- A T-shaped light window for the nose of a sorting robot. It should glow evenly, without visible dots.
- Neighbour in front: a 2.5 mm thick plastic panel with a T-shaped opening, whose corners have a 2 mm radius. Datum: the middle of the crossbar. The bar is 60 mm wide and 7 mm high. The stem is 22 mm wide at the bar and narrows to 12 mm at its foot, 34 mm below the datum.
- Behind: a circuit board with LEDs, its face 9 mm behind the panel's back.
- Around it, the body shell leaves a window 80 mm wide and 46 mm high. It is centred sideways on the datum, and its top edge lies 6.5 mm above it.
- Hands and parcels brush against it; it must not be pushed inward or fall out.
- Quantity: 40 a year.

Forty pieces a year suit milling from sheet. Opal polycarbonate scatters the light of the LEDs and does not crack when struck.

The lens is a stepped plug. The front step fills the opening with 0.2 mm of play all round. It is 3 mm high, so that it stands 0.5 mm proud of the 2.5 mm panel. The rear step is a 2 mm flange that reaches 2 mm beyond the opening on every side. It is bonded to the panel's back, which holds the lens against a push from outside. It also covers the gap and keeps the lens from coming out forward.

With the flange the lens is 64 mm wide and about 42 mm high, which fits the shell's window. It leaves 7 mm to the board's face, room for the LEDs and for their light to spread.

The outer corners have the 2 mm radius of the opening, and the cutter leaves the same radius in the inner corners of the T.

The part in OpenSCAD (millimetres):

```openscad
// Nose lens.

$fn = 96;

LIGHT_BAR = 7;
TEE_WIDTH = 60;
TEE_STEM = [22, 12];
TEE_DROP = 34;
LENS_R = 2;
LENS_PLAY = 0.2;
LENS_T = 5;
LENS_FLANGE = 2;  // the flange behind the cover
LENS_LAP = 2;

// A symmetric outline from its half at positive first coordinate, counter-clockwise.
function both_ways(half) =
    concat(half, [for (i = [len(half) - 1 : -1 : 0]) [-half[i][0], half[i][1]]]);

module tee_outline(grow = 0) {
    top = TEE_STEM[0];
    foot = TEE_STEM[1];
    // the cutter's radius, on inner and outer corners
    offset(r = -LENS_R) offset(delta = LENS_R)
        offset(r = LENS_R) offset(delta = -LENS_R)
            offset(delta = grow)
                polygon(both_ways([
                    [foot / 2, -TEE_DROP],
                    [top / 2, -LIGHT_BAR / 2],
                    [TEE_WIDTH / 2, -LIGHT_BAR / 2],
                    [TEE_WIDTH / 2, LIGHT_BAR / 2]
                ]));
}

translate([0, 0, -LENS_FLANGE]) {
    linear_extrude(LENS_T) tee_outline(-LENS_PLAY);
    linear_extrude(LENS_FLANGE) tee_outline(LENS_LAP);
}
```
